A field-marking robot needs a cover that lifts straight up with bumpers and marking unit in place. Dimensions run from the drive axle: x forward, y left, z up from the ground. Wheels of 210 x 76 mm turn at y = ±253, z = 105. A satellite antenna, 100 mm across, must receive through the cover at x = -5; its top is at z = 564. The canister and battery bay stays open above, x = -630 to -92, y = ±125. M5 screws hold each flank at x = -193 and -378, z = 93, and at x = -630, z = 234, and the nose at y = ±192, z = 103. Bumper tabs pass through at z = 124 to 127 (y = ±84 to ±116 and ±210 to ±252) and at the tail at z = 245 to 248, y = ±190. Posts leave on the right between x = 15 and 149, up to z = 245. The marking unit's cover, which they carry, reaches in to y = -298 from x = 10 to 168, up to z = 256. The front safety edge's lead, 4 mm thick, crosses the nose at y = 160, z = 116. A control panel sits on the left shoulder on four M4 screws, 160 x 64 mm apart. Sun, rain, 0 to 45 °C; 1,000 a year, with little money for tooling.

The antenna rules out metal, and the tooling money rules out an injection mould this size. ASA sheet, vacuum-formed over one male tool and trimmed on a router, stands sunlight and passes the signals.

The wall is drawn at an even 3.5 mm, but forming thins the sheet. About 1.55 m² of skin comes from a footprint of 0.56 m², so a mean wall of 3.5 mm takes sheet of 8 to 10 mm, depending on how much the clamped rim gives; 3.5 mm sheet would end under 2 mm. Flat facets meet in creases of 14 mm radius, which stiffen the shell. The sides draw at 3° and the nose at 4°, so the shell leaves the tool. The crown at z = 575 leaves 7.5 mm over the antenna, and arches of 116 mm radius leave 11 mm round the wheels.

Everything that holds the hood or crosses its skirt gets an opening that runs out at the bottom edge. Screw slots are 8 mm wide, the front tabs have 4 mm of room and the rear one 5 mm (2 mm at its upper corners, where the notch is rounded), and the notch for the posts clears them by 3 mm. With its screws slackened the hood lifts past the bumpers, the posts and the marking unit's cover. Carried down to z = 70, the skirt ahead of the posts' notch would stand out to y = -298.06 and catch the cover's edge by 0.06 mm. So the right front tab's notch runs on round the corner into the posts' notch, and the skirt there ends at z = 131, which leaves 3 mm. A cutout, 124 x 36 mm seen from above, makes room behind the control panel.

CAD program (FreeCAD, mm):

```python
"""Hood."""

import math
import FreeCAD as App
import Part
from FreeCAD import Vector


def tan(angle):
    return math.tan(math.radians(angle))


X, Y, Z = Vector(1, 0, 0), Vector(0, 1, 0), Vector(0, 0, 1)
SIDES = (1, -1)  # left, right
SHEET = 3
HOOD_WALL, CREASE_R = 3.5, 14
SKIRT_Z, WAIST_Z, SHOULDER_Z, CROWN_Z = 70, 262, 505, 575
WAIST_Y, SHOULDER_Y = 288, 218
DRAFT, NOSE_DRAFT, TAPER = 3, 4, 2.5
KINK_X = -130  # behind it the hood narrows by TAPER
NOSE, CHEEK, TAIL = Vector(228, 170, WAIST_Z), Vector(166, WAIST_Y, WAIST_Z), Vector(-722, 0, WAIST_Z)
BROW, TEMPLE, SHOULDER = Vector(89, 92, CROWN_Z), Vector(68, 122, 566), Vector(-31, SHOULDER_Y, SHOULDER_Z)
CROWN_END, BACK_END, RUMP = Vector(-105, 140, CROWN_Z), Vector(-645, 0, 479), Vector(-684, 217, 425)
ARCH_R = 116
TAIL_Z, TAIL_CUT_X, TAIL_CUT_TOP_X = 216, -466, -514
CHIN_Z, CHIN_Y, CHIN_END_Y = 100, 175, 270
BADGE_X, BADGE_Z, BADGE_L, BADGE_H = -250, 372, 345, 88
BADGE_SINK, BADGE_TILT = 4, 2
OPENING_X, OPENING_R = (-630, -92), 20
HOOD_SLOT = 8
HOOD_GAP, TAB_GAP = 5, 4  # round the bumper plates, so that the drafted skirt lifts off past them
NOTCH_X, NOTCH_Z, NOTCH_R = (12, 152), 248, 12  # behind the spray module, so that the hood lifts off past its posts
NOTCH_END_Y = 310  # the right front tab's notch runs out past the hood's side, so that the hood lifts off past the spray module's cover
PANEL_X = -300
PANEL_Y = 182
PANEL_SCREW_PITCH = (160, 64)
WHEEL_D = 210
AXLE_Z = WHEEL_D / 2
BUMPER_Z = 124
REAR_BUMPER_Z = 245
CHEEK_TAB_Y, TONGUE_Y, REAR_TAB_Y = (210, 252), (84, 116), (70, 190)  # they reach the chassis through notches in the hood
CHIN_SCREW_Z = 103
BAY_Y = 125


def facet(a, b, c):
    """The plane through three corners of the hood, as (point, normal), facing out."""
    normal = (b - a).cross(c - a).normalize()
    return a, normal if normal.dot(a - Vector(KINK_X, 0, WAIST_Z)) > 0 else -normal


def across(a, b):
    """A facet that runs straight across the hood."""
    return facet(a, a + Y, b)


def flip(point, side=-1):
    return Vector(point.x, side * point.y, point.z)


def on(plane, x=None, y=None, z=None):
    """The point of a plane with two given coordinates."""
    origin, normal = plane
    way, known = (X if x is None else Y if y is None else Z), Vector(x or 0, y or 0, z or 0)
    return known + way * ((origin - known).dot(normal) / way.dot(normal))


def pairs(*points):
    """Sites on the left, then their mirror images on the right."""
    return list(points) + [flip(point) for point in points]


def shift(x, y, z=0):
    return App.Placement(Vector(x, y, z), App.Rotation())


def frame(origin, x_dir, z_dir):
    return App.Placement(origin, App.Rotation(x_dir, z_dir.cross(x_dir), z_dir, "ZXY"))


def grid(along_x, along_y):
    return [shift(i * along_x / 2, j * along_y / 2) for i in SIDES for j in SIDES]


KINK, KINK_TOP = Vector(KINK_X, WAIST_Y, WAIST_Z), Vector(KINK_X, SHOULDER_Y, SHOULDER_Z)
AFT, SIDE_FALL, NOSE_FALL = Vector(-1, -tan(TAPER), 0), Vector(0, tan(DRAFT), -1), Vector(tan(NOSE_DRAFT), 0, -1)
NOSE_FACE = across(NOSE, NOSE + NOSE_FALL)
CHEEK_FACE = facet(NOSE, CHEEK, NOSE + NOSE_FALL)
SIDE_FACE = facet(KINK, CHEEK, KINK + SIDE_FALL)
FLANK_FACE = facet(KINK, KINK + AFT, KINK + SIDE_FALL)
BADGE_FACE = facet(KINK, KINK + AFT, KINK_TOP)
PANEL_FACE = facet(KINK_TOP, RUMP, CROWN_END)
BACK_FACE = across(BACK_END, CROWN_END)
TAIL_FACE = across(TAIL, TAIL + Vector(-tan(DRAFT), 0, -1))
CROSS_FACES = [NOSE_FACE, across(NOSE, BROW), across(BROW, CROWN_END), BACK_FACE, across(BACK_END, RUMP), across(RUMP, TAIL), TAIL_FACE]
LEFT_FACES = [CHEEK_FACE, SIDE_FACE, FLANK_FACE, BADGE_FACE, PANEL_FACE, facet(KINK, CHEEK, KINK_TOP), facet(NOSE, CHEEK, BROW),
              facet(CHEEK, SHOULDER, TEMPLE), facet(SHOULDER, TEMPLE, CROWN_END), facet(SHOULDER, KINK_TOP, CROWN_END)]
PANEL = frame(on(PANEL_FACE, PANEL_X, PANEL_Y), RUMP - KINK_TOP, PANEL_FACE[1])
SKIRT_SITES = pairs(*[on(FLANK_FACE, x=x, z=93) for x in (-193, -378)])
RUMP_SITES = pairs(on(FLANK_FACE, x=-630, z=234))
CHIN_SITES = pairs(on(CHEEK_FACE, y=192, z=CHIN_SCREW_Z))
FRONT_LEAD = [on(NOSE_FACE, y=160, z=116)]


def outline(*corners):
    """A flat face through its corners. A corner is (point, radius)."""
    bends = []
    for i, (point, radius) in enumerate(corners):
        back = (corners[i - 1][0] - point).normalize()
        ahead = (corners[(i + 1) % len(corners)][0] - point).normalize()
        half = back.getAngle(ahead) / 2
        reach = radius / math.tan(half)
        middle = point + (back + ahead).normalize() * (radius / math.sin(half) - radius)
        bends.append((point + back * reach, middle, point + ahead * reach))
    edges = []
    for i, (start, middle, end) in enumerate(bends):
        edges.append(Part.LineSegment(bends[i - 1][2], start).toShape())
        if corners[i][1]:
            edges.append(Part.Arc(start, middle, end).toShape())
    return Part.Face(Part.Wire(edges))


def stadium(length, width):
    x, r = (length - width) / 2, width / 2
    return Part.Wire([
        Part.Arc(Vector(x, -r, 0), Vector(x + r, 0, 0), Vector(x, r, 0)).toShape(),
        Part.LineSegment(Vector(x, r, 0), Vector(-x, r, 0)).toShape(),
        Part.Arc(Vector(-x, r, 0), Vector(-x - r, 0, 0), Vector(-x, -r, 0)).toShape(),
        Part.LineSegment(Vector(-x, -r, 0), Vector(x, -r, 0)).toShape(),
    ])


def slot(place, length, width, low, high):
    solid = Part.Face(stadium(length, width)).extrude(Z * (high - low))
    return solid.transformed((place * shift(0, 0, low)).toMatrix())


def window(place, length, width, r, low, high):
    corners = [(Vector(i * length / 2, j * width / 2, low), r) for i, j in ((1, 1), (-1, 1), (-1, -1), (1, -1))]
    return outline(*corners).extrude(Z * (high - low)).transformed(place.toMatrix())


def hood_body(inset):
    """The hood as a solid, `inset` under its skin."""
    faces = CROSS_FACES + LEFT_FACES + [(flip(point), flip(normal)) for point, normal in LEFT_FACES]
    body = Part.makeBox(2000, 1000, 2 * CROWN_Z, Vector(-1000, -500, 0))
    for point, normal in faces:
        body = body.cut(Part.makeCylinder(3000, 3000, point - normal * CREASE_R, normal))
    body = body.Solids[0].makeOffsetShape(CREASE_R - inset, 1e-4, True)  # rounds every crease

    centre, normal = on(BADGE_FACE, x=BADGE_X, z=BADGE_Z), BADGE_FACE[1]
    field = frame(centre - normal * BADGE_SINK, AFT, normal) * App.Placement(Vector(), App.Rotation(X, BADGE_TILT)) * shift(0, 0, -inset)
    # its upper rim runs out gently, so that the tool draws
    floor = stadium(BADGE_L + inset / 2, BADGE_H + inset / 2).transformed(field.toMatrix())
    rim = stadium(BADGE_L + 76 + inset / 2, BADGE_H + 76 + inset / 2).transformed((field * shift(0, 18, 10)).toMatrix())
    badge = Part.makeLoft([floor, rim], True, True)
    return body.cut(badge).cut(badge.mirror(Vector(), Y))


def skirt_line():
    """The hood's lower edge seen from the side, tail first, as (x, z, radius); the wheel arch and the screw slots come on top."""
    return [(TAIL.x - 30, TAIL_Z, 0), (TAIL_CUT_TOP_X, TAIL_Z, 40), (TAIL_CUT_X, SKIRT_Z, 10), (NOSE.x + 30, SKIRT_Z, 0)]


def chin_line():
    """The lower edge seen from the front, as (y, z)."""
    return [(side * y, z) for side in SIDES for y, z in [(CHIN_END_Y, SKIRT_Z), (CHIN_Y, CHIN_Z)][::side]]


HOOD_HOLES = [PANEL * spot for spot in grid(*PANEL_SCREW_PITCH)]
HOOD_SLOTS = [(SKIRT_SITES + RUMP_SITES, Y), (CHIN_SITES + FRONT_LEAD, X)]
HOOD_NOTCHES = [(face, side * sum(span) / 2, span[1] - span[0] + 2 * TAB_GAP, BUMPER_Z + SHEET + TAB_GAP, TAB_GAP) for face, span, side in (
    (CHEEK_FACE, CHEEK_TAB_Y, 1), (CHEEK_FACE, (CHEEK_TAB_Y[0], NOTCH_END_Y), -1), (NOSE_FACE, TONGUE_Y, 1), (NOSE_FACE, TONGUE_Y, -1))]
HOOD_NOTCHES += [(TAIL_FACE, 0, 2 * (REAR_TAB_Y[1] + HOOD_GAP), REAR_BUMPER_Z + SHEET + HOOD_GAP, NOTCH_R)]
PANEL_CUT = shift(PANEL_X, PANEL_Y), 124, 36

hood = hood_body(0).cut(hood_body(HOOD_WALL))

line = skirt_line() + [(NOSE.x + 30, -50, 0), (TAIL.x - 30, -50, 0)]
cuts = [outline(*[(Vector(x, -400, z), r) for x, z, r in line]).extrude(Y * 800)]
cuts.append(slot(frame(Vector(), Z, -Y), 2 * (AXLE_Z + ARCH_R), 2 * ARCH_R, -400, 400))
cuts.append(outline(*[(Vector(NOSE.x + 30, y, z), 0) for y, z in chin_line()]).extrude(X * -100))
for places, way in HOOD_SLOTS:  # for the screws and the front edge's lead; they open downward
    for site in places:
        cuts.append(slot(frame(site - Z * 30, Z, way), 60 + HOOD_SLOT, HOOD_SLOT, -12, 12))
for face, y, width, top, r in HOOD_NOTCHES:
    middle = flip(on(face, y=abs(y), z=top - 40), 1 if y > 0 else -1)
    cuts.append(window(frame(middle, Y, X), width, 80, r, -50, 50))  # deep enough to reach the posts' notch
cuts.append(window(frame(Vector(sum(NOTCH_X) / 2, -WAIST_Y, 0), X, -Y), NOTCH_X[1] - NOTCH_X[0], 2 * NOTCH_Z, NOTCH_R, -20, 20))
cuts.append(window(shift(sum(OPENING_X) / 2, 0), OPENING_X[1] - OPENING_X[0], 2 * BAY_Y, OPENING_R, 460, 600))  # the paint bay
cuts.append(window(*PANEL_CUT, 6, 470, 600))  # under the panel
for place in HOOD_HOLES:
    cuts.append(Part.makeCylinder(5 / 2, 18, Vector(0, 0, -9)).transformed(place.toMatrix()))

for tool in cuts:
    hood = hood.cut(tool)

result = hood
Part.show(result)
```
